In a powered hip brace, a cable enters each drive pod through a window in two stacked metal plates. This part keeps the metal's edges off the cable and holds it still. The datum is the window's centre, on the plates' outer face.

- Window: 20 x 11 mm with round ends, through 9 mm of metal.
- Main cable: 5 mm thick. It passes aslant, 4.5 to 3.5 mm from the centre toward the hip axis, and deeper in it turns away from that axis. Past the window it lies flat on the plates' inner face, in a gap 5 mm deep. Beside the cable, 3 mm are free behind the plates.
- Sensor lead: 1 mm thick, 7.8 mm from the centre on the same side.
- Both carry plugs, the larger 15.6 x 5.2 mm, which go through the bare window first. The part is fitted afterwards, from the outer face, without unplugging anything.
- It must stay in by itself and grip the cable against tugs.
- Sweat, showers and warm metal.
- 1,600 a year.

The plugs are through before this part goes in, so it has to open sideways. A slit 1 mm wide runs from the cable's hole out through one long side, and the cable is pushed in through it. That calls for rubber, and EPDM stands sweat and weather. It is pressed in a mould that parts under the rim and, for the lip behind the metal, at the inner face too: once the core is drawn, the lip folds inward and comes out.

The skirt is 20.4 x 11.4 mm for a 20 x 11 window, so its girth must shrink by 0.4 x pi = 1.26 mm. The slit closes and gives 1 mm of that, so a plain skirt would hardly press on the metal and could work out toward the outer face. Along its two straight sides the skirt therefore runs on 1 mm past the inner face, and ends there in a lip that stands 1 mm out behind the metal. The lip takes 1 of the 3 mm free there. On the way in, each side folds inward by 1.2 mm, and the hollow leaves 1.5 mm for that beside the cable.

The skirt lines all 9 mm of metal, but at the window's round ends it stops flush with the inner face, where the main cable bends over the window's edge and can chafe on it. The gap leaves no room for a lip under the cable, so the inner plate's designer is asked to round the metal's edge to a 1 mm radius at the window's round ends. Along the straight sides it stays square, for the lip to catch on. A rim 1.5 mm wide and 1.5 thick stops it at the outer face.

Only a web 3 mm thick grips. Below it the part is hollow, 17 x 8 mm, which leaves the cable room to turn away. The cable's hole is 4.6 mm wide for a 5 mm jacket, and 1 mm longer than wide because the cable passes aslant. A 1 mm slot beside it takes the sensor lead.

CAD program (OpenSCAD, mm):

```openscad
// Harness grommet.

$fn = 96;
eps = 0.01;

BAND_T = 6;
WINDOW_X = 57;  // passes the harness's plug
WINDOW_L = 20;
WINDOW_W = 11;
LINING_T = 1.5;  // the window's grommet
LINING_RIM = 1.5;
LINING_SQUEEZE = 0.4;
GRIP_L = 3;
SENSOR_LEAD_X = 49.2;
LINING_LIP = 1;  // its thickness, and how far it stands out behind the metal
BRACKET_T = 3;
SIGNAL_D = 1;
HARNESS_D = 5;
HARNESS_GRIP = 0.4;
HARNESS_X = 52.5;

module slot(length, width) {
    hull()
        for (side = [-1, 1])
            translate([side * (length - width) / 2, 0])
                circle(d = width);
}

module body() {
    linear_extrude(LINING_RIM)
        slot(WINDOW_L + 2 * LINING_RIM, WINDOW_W + 2 * LINING_RIM);

    translate([0, 0, -BRACKET_T - BAND_T])
        linear_extrude(BRACKET_T + BAND_T + eps)
            slot(WINDOW_L + LINING_SQUEEZE, WINDOW_W + LINING_SQUEEZE);

    // the lip, along the straight sides only
    translate([0, 0, -BRACKET_T - BAND_T - LINING_LIP])
        linear_extrude(LINING_LIP)
            square([WINDOW_L - WINDOW_W, WINDOW_W + LINING_SQUEEZE + 2 * LINING_LIP], center = true);
}

module pocket() {
    translate([0, 0, LINING_RIM - GRIP_L - BRACKET_T - BAND_T])
        linear_extrude(BRACKET_T + BAND_T)
            slot(WINDOW_L - 2 * LINING_T, WINDOW_W - 2 * LINING_T);
}

module lead_openings() {
    translate([HARNESS_X + 0.5 - WINDOW_X, 0]) {  // the harness passes aslant
        slot(1 + HARNESS_D - HARNESS_GRIP, HARNESS_D - HARNESS_GRIP);
        translate([-SIGNAL_D / 2, 0])
            square([SIGNAL_D, WINDOW_W]);
    }
    translate([SENSOR_LEAD_X - SIGNAL_D / 2 - WINDOW_X, -SIGNAL_D / 2])
        square([HARNESS_D, SIGNAL_D]);
}

difference() {
    body();
    pocket();
    translate([0, 0, -BRACKET_T - BAND_T - LINING_LIP - eps])
        linear_extrude(BRACKET_T + BAND_T + LINING_LIP + LINING_RIM + 2 * eps)
            lead_openings();
}
```
